Design the lower bearing for the swinging thumb of a small robot hand.

- Shaft: a stainless steel pivot, 7.9 mm across with a 0.4 mm chamfer, that comes down from above. Its end stops 5.7 mm below the top of the stand.
- Housing: a hole in the aluminium stand, 10 mm across and 7 mm deep from the top. A 4.5 mm hole goes on from its bottom through the stand.
- A screwdriver must pass from below, through the bearing and up the hollow pivot, to the screw that holds the thumb on.
- If that screw comes out, the thumb must not drop by more than 0.5 mm.
- Load: 9 N sideways, over 90° of slow swing.
- The pivot is set in blind as the hand is lowered onto its stand.
- Dry, indoors, no regular oiling. One a year.

Free-cutting brass C360 runs well against stainless steel without much care, and the part is simple to turn from bar. The load is small: 9 N on 8 mm by about 5 mm is roughly 0.2 MPa.

It is a cup and not a plain sleeve. The 8 mm bore goes 6 mm deep and leaves a 1 mm floor, which lies 0.3 mm under the pivot's end. In normal use they don't touch, but the floor catches the thumb if its screw comes out. A 4.5 mm hole through the floor lets the screwdriver pass.

The outside is 10.04 mm for a press fit in the 10 mm hole, with a 0.4 mm chamfer at the bottom to start it. At 7 mm long, the cup ends level with the stand. A countersink at the mouth guides the pivot in, since nobody can see it at that moment.

The model, in FreeCAD:

```python
"""Thumb bush. It stands on z = 0, the bottom of its hole; its mouth, at z = 7, is level with the top of the stand."""

import FreeCAD as App
import Part
from FreeCAD import Vector

M4_CLEAR = 4.5
THUMB_PIVOT_D = 8
THUMB_BUSH_D, THUMB_BUSH_L, THUMB_BUSH_FLOOR, THUMB_BUSH_GRIP, LEAD_IN = 10, 7, 1, 0.04, 0.4

# Pressed into the base; its floor catches the thumb if the centre screw should come out
part = Part.makeCylinder((THUMB_BUSH_D + THUMB_BUSH_GRIP) / 2, THUMB_BUSH_L)
part = part.makeChamfer(LEAD_IN, [e for e in part.Edges if e.BoundBox.ZMax < LEAD_IN])
part = part.cut(Part.makeCylinder(THUMB_PIVOT_D / 2, THUMB_BUSH_L, Vector(0, 0, THUMB_BUSH_FLOOR)))
part = part.cut(Part.makeCone(THUMB_PIVOT_D / 2, THUMB_PIVOT_D / 2 + LEAD_IN, LEAD_IN,
                              Vector(0, 0, THUMB_BUSH_L - LEAD_IN)))
part = part.cut(Part.makeCylinder(M4_CLEAR / 2, THUMB_BUSH_L + 2, Vector(0, 0, -1)))

result = part.removeSplitter()
Part.show(result)
```
